A small winding spool turns in two ball bearings, 5 x 11 x 4 mm, and each needs a support; one design for both ends, 20 a year. All heights are from the spool's axis.

A sheet-metal floor lies 13 mm below and can be reached from underneath. Along the axis there are 7 mm between the motor's coupling and the spool's flange. A 3 mm pin for two pressure rollers runs parallel, 11.3 mm above. A 4 mm rod meets the inner support's side, 2.25 mm above, and props it against the line's pull.

The line pulls the spool sideways, toward the rod, with 226 N. It acts 5 mm from the inner bearing's middle, and the bearings are 18 mm apart. The spool turns at 75 rpm at most, indoors, in a closed box.

The inner bearing gets 226 x 13 / 18 = 163 N. On its seat, 11 x 4 mm, that is 3.7 MPa, which acetal carries easily. I mill the block from plate: 6 mm thick, 22 mm wide and 27.5 mm high, with 0.5 mm to spare on each side in the gap.

The seat is 10.94 mm, so the bearing is pressed in by 0.06 mm, against a shoulder with an 8.5 mm bore that only the outer ring touches. Seat and pin hole have a small lead-in.

The rod stands in a recess 4.1 mm wide and 1.5 mm deep. Its end, 12.6 mm², passes on the 163 N at 13 MPa, so the screws below hardly feel it. The outer block has the same recess, unused, which keeps it one design. Two M3 threads, 15 mm apart and 9 mm deep, hold the foot from underneath; they pass 1.7 mm clear of the seat. The pin's hole is 3 mm and has 1.7 mm of material above it.

The part in CadQuery (millimetres):

```python
"""Short block. The origin is on the spool's axis, at the face away from the drums; y is up, and the seat opens toward +z."""

import cadquery as cq

LEAD_IN = 0.4
CHASSIS_Z = 6
CHASSIS_T = 1.5
DECK = CHASSIS_Z + CHASSIS_T
CHANNELS = {1: 39, -1: 20.5}  # z: height of the spool's axis, measured from the same level as DECK
BLOCK_T = 6
BLOCK_W = 22
BLOCK_TOP = 14.5
BLOCK_R = 4
BLOCK_SCREWS = 15
BLOCK_BORE = 8.5
BLOCK_WINDOW, BLOCK_WINDOW_Z = 12, -15  # not cut in this block, whose side is -1
BEARING = (5, 11, 4)  # MR115ZZ
SEAT_D = 10.94
DRIVE_LINE_D = 0.8
M3_DEPTH = 9
DRUM_D = 12.5
ROLLER_D = 9
ROLLER_SQUEEZE = 0.25
PIN_D = 3
ROLLER_UP = DRUM_D / 2 + DRIVE_LINE_D - ROLLER_SQUEEZE + ROLLER_D / 2
LANE_Z = {"flexor": 8.5, "extensor": -4}
MIDDLE_Z = sum(LANE_Z.values()) / 2
STRUT_SEAT = 4.1
STRUT_DEPTH = 1.5
side = -1

foot = DECK - CHANNELS[side]
front = cq.Workplane("XY", origin=(0, 0, BLOCK_T))
block = (
    cq.Workplane("XY", origin=(0, foot, 0))
    .box(BLOCK_W, BLOCK_TOP - foot, BLOCK_T, centered=(True, False, False))
    .edges("|Z and >Y")
    .fillet(BLOCK_R)
    .copyWorkplane(front)
    .cboreHole(BLOCK_BORE, SEAT_D, BEARING[2])
    .copyWorkplane(front)
    .pushPoints([(0, ROLLER_UP)])
    .hole(PIN_D)
    .faces(">Z")
    .edges("%CIRCLE")
    .filter(lambda edge: edge.IsClosed())
    .chamfer(LEAD_IN)
)
if side > 0:
    block = block.copyWorkplane(front).pushPoints([(0, BLOCK_WINDOW_Z)]).hole(BLOCK_WINDOW)

block = (
    block.copyWorkplane(cq.Workplane("XZ", origin=(0, foot, 0)))
    .pushPoints([(-BLOCK_SCREWS / 2, BLOCK_T / 2), (BLOCK_SCREWS / 2, BLOCK_T / 2)])
    .hole(3, M3_DEPTH)  # M3
)

strut = cq.Plane(origin=(-side * BLOCK_W / 2, MIDDLE_Z, BLOCK_T / 2), xDir=(0, 1, 0), normal=(-side, 0, 0))
result = block.copyWorkplane(cq.Workplane(strut)).hole(STRUT_SEAT, STRUT_DEPTH)
```
